A patient's calf lies for hours in a trough that hangs in two straps between the rails of a leg-exercise machine. Design the trough. Lengths are from the knee axis toward the foot, heights from the rail axes.

- Straps: 40 mm wide, 1.5 mm thick, centred at 119 and 215 mm. Their upper face is 72.8 mm below the rail axes in the middle and rises at 55° on both sides. A soft tab, 42 mm wide and 3 mm thick, is sewn to each end.
- The covers on the rails leave 242 mm between them.
- The trough must not slide along the straps, and the straps must pull out for washing.
- Load: a 10 kg leg, 100 N.
- Skin contact: no hard edges, and the hollow of the knee stays free.
- It is wiped with disinfectant.
- 1,000 a year.

Polypropylene resists disinfectants, gives a little under the leg and moulds cheaply in this open shape. The wall is 3 mm throughout the trough and follows the straps: a shallow bottom, large rounds and sides at 55°, so the straps carry it over its whole width.

The sides end in flat lips that turn outward 16 mm below the rail axes. Over the lips the trough is 238 mm wide, which leaves about 2 mm to the rail covers on each side. Each strap passes through a slot in either lip, 43 mm long for the 40 mm webbing and the 42 mm tabs at its ends. The slots keep the trough in place, and the straps still pull through. Outside each slot a raised lug adds 1.5 mm of thickness to the strip that the webbing pulls on.

The trough is 184 mm long. Its knee end is scooped back by 20 mm in the middle to free the hollow of the knee, the foot end by 4 mm. The scooped edges are rounded to 1 mm, and so are the edges of the lips, the tops of the lugs and the upper edges of the slots. Left sharp, these would miss the need for no hard edges: where a slot cuts into the sloping side, it would leave an edge of about 58° toward the leg. The lugs stand 1.5 mm clear of the slots to leave room for the rounds. Only the slots' lower edges, which face away from the leg, stay square. The mould parts along the middle of the wall.

CAD program (build123d, mm):

```python
"""Calf rest. The origin lies on the knee axis at the height of the rail axes; x runs toward the hip, so lengths toward the foot are negative."""

from math import atan2, cos, degrees, radians, sin, tan
from build123d import *

SIDES = (-1, 1)
Z = Vector(0, 0, 1)
RAIL_Y = 137
SLEEVE_R = 15.5
STRAP_W, STRAP_T, STRAP_SLOPE, STRAP_FLARE, SLING_Z, SLING_R = 40, 1.5, 55, 17, -73.5, 85
CALF_STRAPS = (-119, -215)
REST_T = 3
SLOT_PLAY = 1.5
CALF_REST = (-262, -76)
LUG_W, LUG_H, REST_EDGE_R = 55, 1.5, 1


def polar(r, angle):
    return r * cos(radians(angle)), r * sin(radians(angle))


def rounded(corners, closed=True):
    """Edges through (x, y) or (x, y, radius) corners."""
    points, runs = [Vector(*c[:2]) for c in corners], []
    for k, (corner, p) in enumerate(zip(corners, points)):
        if len(corner) < 3:
            runs.append([p])
            continue
        a, b = (points[k - 1] - p).normalized(), (points[(k + 1) % len(points)] - p).normalized()
        half = radians(a.get_angle(b)) / 2
        leg = corner[2] / tan(half)
        runs.append([p + a * leg, p + (a + b).normalized() * (corner[2] / sin(half) - corner[2]), p + b * leg])
    edges = []
    for k, run in enumerate(runs):
        edges += [Edge.make_three_point_arc(*run)] if len(run) > 1 else []
        following = runs[(k + 1) % len(runs)][0]
        if (closed or k < len(runs) - 1) and (following - run[-1]).length > 1e-6:
            edges.append(Edge.make_line(run[-1], following))
    return edges


def outline(corners, inset=0):
    wire = Wire(rounded(corners))
    return Face(wire.offset_2d(-inset, kind=Kind.INTERSECTION) if inset else wire)


def mirrored(half):
    """Corners of one half, followed by their images across the sketch's y axis."""
    return [*half, *((-c[0], *c[1:]) for c in reversed(half) if c[0])]


def turn_at(a, b, c):
    return (degrees(atan2(c[1] - b[1], c[0] - b[0]) - atan2(b[1] - a[1], b[0] - a[0])) + 180) % 360 - 180


def beside(path, by):
    """An open path moved to its left."""
    out = []
    for k, c in enumerate(path):
        a, b = path[max(k - 1, 0)], path[max(k, 1)]
        turn = turn_at(path[k - 1], c, path[k + 1]) if 0 < k < len(path) - 1 else 0
        dx, dy = polar(by / cos(radians(turn / 2)), degrees(atan2(b[1] - a[1], b[0] - a[0])) + 90 + turn / 2)
        out.append((c[0] + dx, c[1] + dy, *(r - by * (1 if turn > 0 else -1) for r in c[2:])))
    return out


def band(path, thickness):
    return beside(path, thickness / 2) + beside(path, -thickness / 2)[::-1]


def prism(plane, corners, amount, both=False, mode=Mode.ADD, inset=0):
    extrude(plane * outline(corners, inset), amount, dir=plane.z_dir, both=both, mode=mode)


def box_corners(x0, x1, y0, y1, *r):
    return [(x0, y0, *r), (x1, y0, *r), (x1, y1, *r), (x0, y1, *r)]


def centred(size, *r):
    return box_corners(-size[0] / 2, size[0] / 2, -size[1] / 2, size[1] / 2, *r)


def wrap(centre, start, end):
    """The corner that rounds a strap over a saddle between two angles."""
    r = SLEEVE_R + STRAP_T / 2
    dx, dy = polar(r / cos(radians(start - end) / 2), (start + end) / 2)
    return centre[0] + dx, centre[1] + dy, r


def sling(saddle_z, flare=STRAP_FLARE):
    top = wrap((RAIL_Y, saddle_z), 90 + STRAP_SLOPE, flare)
    return [(0, SLING_Z), (top[0] - (top[1] - SLING_Z) / tan(radians(STRAP_SLOPE)), SLING_Z, SLING_R), top]


def rest_path(saddle_z, rim_z, lip=16):
    """The middle of a rest's wall, which lies in its straps."""
    _, corner, _ = beside(sling(saddle_z), (STRAP_T + REST_T) / 2)
    rim = corner[0] + (rim_z - corner[1]) / tan(radians(STRAP_SLOPE))
    return mirrored([corner, (rim, rim_z, 6), (rim + lip, rim_z)][::-1])[::-1]


def rest(path, ends, scoops, straps):
    rim, edge = path[-2][0], path[-1][0]
    prism(Plane.YZ.offset(ends[0]), band(path, REST_T), ends[1] - ends[0])
    with BuildSketch(Plane.XY.offset(SLING_Z - 5)) as plan:
        with BuildLine():
            for end, scoop, s in zip(ends, scoops, SIDES):
                Spline((end - s * 14, -edge - 1), (end - s * 2, -rim + 6), (end - s * scoop * 0.55, -rim / 2), (end - s * scoop, 0), (end - s * scoop * 0.55, rim / 2), (end - s * 2, rim - 6), (end - s * 14, edge + 1))
            for s in SIDES:
                Line((ends[0] + 14, s * (edge + 1)), (ends[1] - 14, s * (edge + 1)))
        make_face()
    extrude(plan.sketch, 100, dir=Z, mode=Mode.INTERSECT)
    lips = [e for e in edges().filter_by(Axis.X) if abs(e.center().Y) > edge - 1]
    fillet([e for face in faces().filter_by(GeomType.EXTRUSION) for e in face.edges()] + lips, REST_EDGE_R)
    for x in straps:
        for s in SIDES:
            prism(Plane((x, s * (rim + edge + 6.3) / 2, path[-1][1])), centred((LUG_W, edge - rim - 10.3), 2.5), REST_T / 2 + LUG_H)
            prism(Plane((x, s * (rim + 3), path[-1][1])), centred((STRAP_W + 2 * SLOT_PLAY, 7.6), 1), 12, both=True, mode=Mode.SUBTRACT)
    # The slots' upper edges and the lugs' tops face the leg
    mouths = [e for e in edges() if any(abs(e.center().X - x) < STRAP_W / 2 + SLOT_PLAY + 0.1 for x in straps) and abs(abs(e.center().Y) - rim - 3) < 3.9 and e.center().Z > path[-1][1] + 0.2]
    fillet(mouths + list(edges().group_by(Axis.Z)[-1]), REST_EDGE_R)


CALF_REST_PATH = rest_path(0, -16)

with BuildPart() as p:
    rest(CALF_REST_PATH, CALF_REST, (4, 22), CALF_STRAPS)

result = p.part
```
